A solvent trap is an upright drum filled with carbon pellets of 4 mm. Fresh pellets are poured in through one neck near the top, and spent ones drain through another near the bottom. One design should serve both; 120 a year.

The drum is 224 outside with a wall of 2. The upper neck points outward and 30° up, the lower one outward and 17° down. Each ends in a KF40 weld flange, 20 long, whose tube is 40 outside and 36 inside. A clamp 70 across and 16 wide closes it with a blank cap, and must be opened by hand. A pipe runs past 198 from the drum's wall.

The trap is pumped down to 0.1 mbar after each change. Solvent vapour inside.

The flange's tube settles the section: 40 outside, 36 inside, so the bore runs on without a step on which pellets could lodge. At nine pellets wide it should not bridge. But the lower neck does not empty the drum by itself: it slopes 17°, and carbon pellets come to rest at some 30°. What stays behind must be sucked out, with an antistatic hose of 25 let down through the upper neck and a vacuum cleaner that is explosion-proof for solvent vapour and carbon dust. The bore of 36 has room for the hose. Raking won't do: with the flange the bore is 120 long, in which a rod of 6 tilts by some 14° at most, so through the lower neck it still points upward, over the pellets on the floor. No neck within the brief cures this, since the brief sets the 17°. A steeper neck alone would not do either: the drum's floor is flat, and across its 220 a heap at 30° would still rise 220 x tan 30° = 127 from the neck to the far wall. So I put the choice to the lead engineer: accept suction at every change, which I advise, or allow a lower neck and a drum floor that both slope more than 30°, which takes room from the carbon. I use 304 tube, which stands the vapour and welds to flange and drum. It is painted outside only.

Both necks are one length, 100, sawn square at both ends. No saddle cut is needed: set 18 into the drum along its axis, even the 30° neck has its whole rim inside the wall, because the slant shifts the rim by only 20 x tan 30° = 12 each way. The weld runs round the outside.

That leaves 82 outside the drum. With the flange, the clamp stands more than 60 from the drum's wall, room for fingers on its nut, and the closed neck stays well short of the passing pipe.

The part in FreeCAD (millimetres):

```python
"""Trap neck."""

import FreeCAD as App
import Part
from FreeCAD import Vector

NECK_L = 100
KF = {40: (55, 41.2, 40, 36, 70), 25: (40, 26.2, 25, 22, 55)}

outside = KF[40][2]
bore = KF[40][3]
height = NECK_L

piece = Part.makeCylinder(outside / 2, height)
piece = piece.cut(Part.makeCylinder(bore / 2, height))

result = piece
Part.show(result)
```
